- Closes the back of a bottle-top dispenser's pump housing and anchors the front half, which carries the spout.
- Heights count from the pump block's Ø38.6 shoulder, depths backward from the pump's axis. The cover stands on the shoulder, round a Ø32.6 step 2 mm high.
- Front half, meeting at the axis: Ø53.4 outside, from 4.3 mm below the shoulder to 40.2 mm above, narrowed to 48.4 mm at 17.4 mm up. Its 0.9 mm lip enters 1.4 mm, set in 1.1 mm.
- Its two hook arms lie 2 mm up, 19.5 mm to each side. Their barbs, 3.4 mm wide, reach down 0.8 mm with catch faces 7 mm back. Together they may pull 73 N forward.
- Vent cap: Ø8 stem 17.4 mm up; its Ø17 head seats 26.8 mm back.
- Jacket: Ø24 hub, Ø25 lip 40.2 mm up.
- Bottle ring, which turns under the cover: Ø54 up to 5.1 mm below the shoulder, then a Ø48.6 collar up to 0.6 mm below it.
- Splashes of reagent; 121 °C steam.
- Yearly need: 20,000.

The front half pulls on this one through two barbs, so the deck matters more than the shell. I mould both in one piece of PP with 2 mm walls.

The deck has a 4.4 × 3 mm window for each barb, starting 6.8 mm back, which leaves 0.2 mm of play. If the barbs took all 73 N, each would push 37 N on the strip of deck ahead of it: 37/(2·6.8·2) = 1.4 MPa in shear. The deck's Ø33 bore passes that pull to the back of the block's step.

A flat Ø18 pad stands on the round back, because the vent cap's head would touch a curved wall along a line only. The cap's stem passes a Ø8.4 hole there and ties the cover to the block.

A groove inside the edge takes the front half's lip and lines up the two outsides. A 0.3 mm wide seam runs round the joint. A slide from below forms the skirt and the windows.

The model, in CadQuery:

```python
"""Rear cover. The block's shoulder is at z = 26.6; z is the pump's axis, and +y points back."""

from math import radians, tan
import cadquery as cq

WALL = 2
PLAY = 0.2  # a side, between mouldings; on the diameter at the hub
DRAFT_ANGLE = 0.7
DRAFT = tan(radians(DRAFT_ANGLE))
DECK_Z, DECK_TOP, DECK_BORE = 26.6, 28.6, 33
VENT_D = 8
VENT_Y = 8
VENT_Z = 44
NECK_FROM = 58.3
COVER_D, COVER_Z, COVER_TOP, COVER_ROUND = 53.4, 22.3, 66.8, 4
DIMPLE_R, DIMPLE_X, DIMPLE_Z, DIMPLE_BLEND = 21, 24.2, 44, 8
HOOK_X = 19.5
HOOK_Y = 7
HOOK_W = 4.4
VENT_PAD_Y = 26.8
VENT_HEAD_D = 17
HUB_D = 24
FOOT_D = 25


def rod(d, start, end):
    return cq.Workplane("XY", origin=(0, 0, start)).circle(d / 2).extrude(end - start)


def cover_form(inset):
    """The covers' dimpled drum, inset from the outside, with its draft toward +y."""
    r, top, foot = COVER_D / 2 - inset, COVER_TOP - inset, COVER_Z - inset
    form = (
        cq.Workplane("XZ")
        .polyline([(0, foot), (r, foot), (r - 0.5, top - 1), (FOOT_D / 2 + 0.5, top), (0, top)])
        .close()
        .revolve(360, (0, 0, 0), (0, 1, 0))
        .edges(cq.selectors.NearestToPointSelector((0, 0, top - 1)))
        .fillet(COVER_ROUND - inset)
    )
    for side in (1, -1):
        form = form.cut(
            cq.Solid.makeCone(
                DIMPLE_R + inset - 1.4,
                DIMPLE_R + inset + 1.4,
                40,
                cq.Vector(side * (DIMPLE_X + DIMPLE_R), -20, DIMPLE_Z),
                cq.Vector(0, 1, 0),
            )
        )
    if not inset:
        form = form.edges("%BSPLINE").fillet(DIMPLE_BLEND)
    return form


def cover_half():
    reach = 30
    deck = (
        cq.Workplane("YZ")
        .polyline([(0, DECK_Z), (reach, DECK_Z), (reach, DECK_TOP + reach * DRAFT), (0, DECK_TOP)])
        .close()
        .extrude(reach, both=True)
        .intersect(rod(COVER_D - WALL, DECK_Z, DECK_TOP + 1))
    )
    rear = cq.Workplane("XY").box(2 * COVER_D, COVER_D, 2 * COVER_TOP, centered=(True, False, False))
    return (
        cover_form(0)
        .cut(cover_form(WALL))
        .intersect(rear)
        .union(deck)
        .cut(rod(DECK_BORE, DECK_Z, DECK_TOP + 1))
        .cut(rod(HUB_D + PLAY, NECK_FROM, COVER_TOP))
    )


def cover_lap(play=0):
    """The lip that lines the two covers up along their seam."""
    outer, inner = (
        cover_form(inset).section().extrude(-(1.4 + play), combine=False)
        for inset in (1.1 - play, WALL + 10 * play)
    )
    return (
        outer.cut(inner)
        .cut(rod(COVER_D, 0, DECK_TOP + 3 - play))
        .cut(rod(COVER_D - 10 - 2 * play, 0, COVER_TOP))
    )


seam = (
    cq.Workplane("XY", origin=(0, 0, COVER_Z))
    .box(2 * COVER_D, 0.3, COVER_TOP - COVER_Z, centered=(True, False, False))
    .cut(cover_form(0.6))
)

vent_pad = cq.Workplane(
    obj=cq.Solid.makeCone(
        VENT_HEAD_D / 2 + 1,
        VENT_HEAD_D / 2 + 0.5,
        2.2,
        cq.Vector(0, VENT_PAD_Y - 2.2, VENT_Z),
        cq.Vector(0, 1, 0),
    )
).cut(cover_form(1))

vent = (
    cq.Workplane("XZ", origin=(0, VENT_Y, VENT_Z))
    .circle(VENT_D / 2 + PLAY)
    .extrude(-VENT_PAD_Y)
)

hooks = (
    cq.Workplane("XY", origin=(0, HOOK_Y + 1.5 - PLAY, DECK_Z))
    .pushPoints([(HOOK_X, 0), (-HOOK_X, 0)])
    .rect(HOOK_W, 3)
    .extrude(WALL + 1)
)

result = (
    cover_half()
    .cut(cover_lap(0.05))
    .cut(seam)
    .union(vent_pad)
    .cut(vent)
    .cut(hooks)
)
```
